- Corner upright in the cabinet of an outdoor patrol robot. It carries the deck that bears the robot's mast, and the cabinet's skins, sensor strips and shelf are screwed to it.
- It stands on a floor plate and ends under the deck, 734 mm higher. One M8 screw on its axis holds each end; 17 mm of screw enter from below and 16 mm from above.
- The outer skin lies on one side face, with M6 screws 101, 311, 431 and 706 mm above the floor.
- A sensor strip lies on the opposite face, 30 mm away, with one M6 screw at 356 mm.
- A shelf flange lies on a third face, 15 mm from the axis, with one M6 screw at 407 mm.
- Load: up to 200 N along the post, with shaking from rough ground.
- Damp air. From 341 to 368 mm above the floor, between the lower and the upper skin, the post stands in the open and rain can strike it.
- 48 a year.

Six screws on three faces, at five different spacings, would mean six tapped cross holes in every post. A slotted aluminium profile, 30 × 30 mm with 8 mm slots, avoids them: M6 nuts drop into the slots and slide to whatever height the sheet asks. The 30 mm also fills the distance between skin and strip exactly.

The post is sawn to 734 mm, and its length sets the deck's height, so the four are cut to one stop. The profile's 6.8 mm core hole is already the tapping size for M8. Both ends are tapped 22 mm deep, which leaves 5 mm beyond the longer screw.

The section has about 420 mm² of metal, so 200 N gives 0.5 MPa along it. Stock profile in 6063-T6 is ample, and the slots, not strength, decide the choice. The alloy also stands the rain that strikes it between the skins.

CAD program (CadQuery, mm):

```python
"""Post."""

import cadquery as cq

POST = 30
POST_L = 734
POST_TAP = 22
SLOT_W, SLOT_LIP, SLOT_DEEP, SLOT_ROOM, POST_CORE = 8, 2.2, 9, 16.5, 6.8

half, room = POST / 2, SLOT_ROOM / 2
side = [(half, -SLOT_W / 2), (half - SLOT_LIP, -SLOT_W / 2), (half - SLOT_LIP, -room), (half - 4.5, -room), (half - SLOT_DEEP, -3.75)]
slot = (
    cq.Workplane("XY")
    .polyline(side + [(u, -v) for u, v in reversed(side)])
    .close()
    .extrude(POST_L)
)

post = cq.Workplane("XY").rect(POST, POST).extrude(POST_L).edges("|Z").fillet(2)
for i in range(4):
    post = post.cut(slot.rotate((0, 0, 0), (0, 0, 1), 90 * i))

post = (
    post.copyWorkplane(cq.Workplane("XY"))
    .circle(POST_CORE / 2)
    .cutBlind(POST_L)
    .copyWorkplane(cq.Workplane("XY"))
    .circle(8 / 2)
    .cutBlind(POST_TAP)
    .copyWorkplane(cq.Workplane("XY", origin=(0, 0, POST_L)))
    .circle(8 / 2)
    .cutBlind(-POST_TAP)
)

result = post
```
